Where a robot's arm leaves its drive housing, a plate must close the U-shaped opening round the turning hub and keep two soft stop buffers, which begin 40 mm from the shoulder axis, in their nests; the yearly need is 900. From the shoulder axis, the opening has a round bottom of 70 mm radius and sides 61 mm out that lean outward by 0.5° up to a steel plate 76 above; a foam strip 4 mm thick goes in the gap at the sides and bottom and wants about 30% squeeze. The closing plate lies on an iron bracket with four M3 threads at radius 62.5, at 45°, clears a hub of 76 mm diameter, and lets a 6 mm setting pin pass at (47, 22), under splashing water but with no load beyond the buffers' push.

A 4 mm strip squeezed by 30% fills 2.8 mm, so the outline is the housing's opening drawn in by 2.8: a 67.2 mm radius below and sides that follow the same half degree. It stops 0.3 short of the steel plate above.

The bore of 80 leaves 2 mm round the hub, yet still covers the buffers. The hole for the setting pin is 6.6, so the holes in bracket and arm locate the pin, and the ring does not.

At 5.5 mm thick there is room to sink the M3 heads 3.2 deep and keep 2.3 under them. It is milled from 6061 plate, faced to thickness and anodised black against the splashes.

The part in CadQuery (millimetres):

```python
"""Shoulder ring."""

import math
import cadquery as cq

CLEAR = {3: 3.4, 4: 4.5, 5: 5.5, 6: 6.6, 8: 9.0}
COUNTERBORE = {3: 6.0, 4: 8.0, 5: 9.5, 6: 11.0, 8: 14.5}
LEAD = 0.5  # lead-in of pilots and bores
DRAFT = 0.5  # of the mouldings
CHEEK_GAP = 0.3
SLOT_HALF, SLOT_R = 61, 70  # the shell's opening round the shoulder ring
PLATE_Z = 76
ZERO_AT = (47, 22)
ZERO_D = 6
RING_T, RING_BORE, RING_SCREW_R, RING_SUNK, RING_GAP = 5.5, 80, 62.5, 3.2, 2.8


def lean(height, angle=DRAFT):
    return height * math.tan(math.radians(angle))


def slot_outline(inset, high=PLATE_Z):
    """The shell's U-shaped opening, smaller by inset; its sides lean with the shell's draft."""
    r, half = SLOT_R - inset, SLOT_HALF - inset
    low = -math.sqrt(r**2 - half**2)
    wide = half + lean(high - low)
    return (
        cq.Workplane("XY")
        .moveTo(half, low)
        .lineTo(wide, high)
        .lineTo(-wide, high)
        .lineTo(-half, low)
        .threePointArc((0, -r), (half, low))
        .close()
    )


ring = (
    slot_outline(RING_GAP, PLATE_Z - CHEEK_GAP)
    .extrude(RING_T)
    .faces(">Z")
    .workplane(origin=(0, 0, RING_T))
    .hole(RING_BORE)
    .faces(">Z")
    .edges("%CIRCLE")
    .edges(cq.selectors.RadiusNthSelector(0))
    .chamfer(LEAD)
)
ring = (
    ring.faces(">Z")
    .workplane(origin=(0, 0, RING_T))
    .polarArray(RING_SCREW_R, 45, 360, 4)
    .cboreHole(CLEAR[3], COUNTERBORE[3], RING_SUNK)
)
ring = (
    ring.faces(">Z")
    .workplane(origin=(0, 0, RING_T))
    .pushPoints([ZERO_AT])
    .hole(CLEAR[ZERO_D])
)

result = ring
```
